- Live blade of a C20 plug, 16 A continuous at 230 V. Each plug has two: 40,000 a year.
- Datum: the plug's mouth, z running back.
- The outlet's contacts need a flat 6 x 2 mm blade in a recess 20 mm deep. The earth blade's tip lies at z 2; this one must touch at least 2.5 mm later.
- It passes a plastic bridge from z 20 to 23.5 through a slot of 5.95 x 1.95 mm, and goes in from behind.
- Behind the bridge it joins a 1.5 mm² stranded core; the cord's sheath begins at z 42. Hard plastic is later cast round the joint.
- Pulling the plug out takes up to 60 N over three blades.

Blade and wire joint can be one piece if the blade starts as a tube. I take C260 brass tube, 4.2 mm with a 1 mm wall, because this alloy stands heavy pressing. One end is pressed flat to 6 x 2 mm; the other stays round as a closed crimp barrel. Nickel plating follows.

The tip lies at z 5, 3 mm behind the earth's. Both its faces are bevelled by 0.5 mm at 20 degrees to enter the outlet's contacts. The flat runs to z 23.5, the back of the bridge, then changes to round by z 28.5. The barrel is 6 mm long with a 2.2 mm bore, and is crimped before the blade goes in.

The barrel is the weakest section, with 10.1 mm² of brass: 16 / 10.1 = 1.6 A/mm².

One point is open. The flat is solid, 12 mm², but the tube's wall has only 10.1 mm², so the press must also upset the metal lengthwise by about 19% to fill it.

CAD program (CadQuery, mm):

```python
"""Line blade. Its length lies along y, which is the brief's z, with 0 at the plug's mouth."""

import math
import cadquery as cq

BLADE_W = 6
BLADE_T = 2
LINE_TIP = 5
BRIDGE_BACK = 23.5
BARREL_D = 4.2
BARREL_Z = 28.5
BLADE_END = 34.5
TIP_BEVEL, TIP_ANGLE = 0.5, 20
tip = LINE_TIP

run, bore = TIP_BEVEL / math.tan(math.radians(TIP_ANGLE)), BARREL_D - BLADE_T


def rounded(w, h, r):
    return cq.Sketch().rect(w, h).vertices().fillet(r)


def bridge_and_barrel(w, t, d):
    flat = rounded(w, t, 0.03)
    barrel = rounded(d, d, d / 2 - 0.02)
    bridge = (
        cq.Workplane("XZ", origin=(0, BRIDGE_BACK, 0))
        .placeSketch(flat, barrel.moved(cq.Location(cq.Vector(0, 0, BRIDGE_BACK - BARREL_Z))))
        .loft()
    )
    tube = (
        cq.Workplane("XZ", origin=(0, BARREL_Z, 0))
        .placeSketch(barrel)
        .extrude(BARREL_Z - BLADE_END)
    )
    return bridge.union(tube)


part = bridge_and_barrel(BLADE_W, BLADE_T, BARREL_D).cut(
    bridge_and_barrel(BLADE_W - BLADE_T, 0.1, bore)
)

blade = (
    cq.Workplane("XZ", origin=(0, BRIDGE_BACK, 0))
    .placeSketch(rounded(BLADE_W, BLADE_T, 0.03))
    .extrude(BRIDGE_BACK - tip)
)

# lead-in
lead_in = (
    cq.Workplane("YZ")
    .polyline([(tip, BLADE_T / 2), (tip, BLADE_T / 2 - TIP_BEVEL), (tip + run, BLADE_T / 2)])
    .close()
    .extrude(BLADE_W, both=True)
)

result = part.union(blade).cut(lead_in).cut(lead_in.mirror("XY"))
```
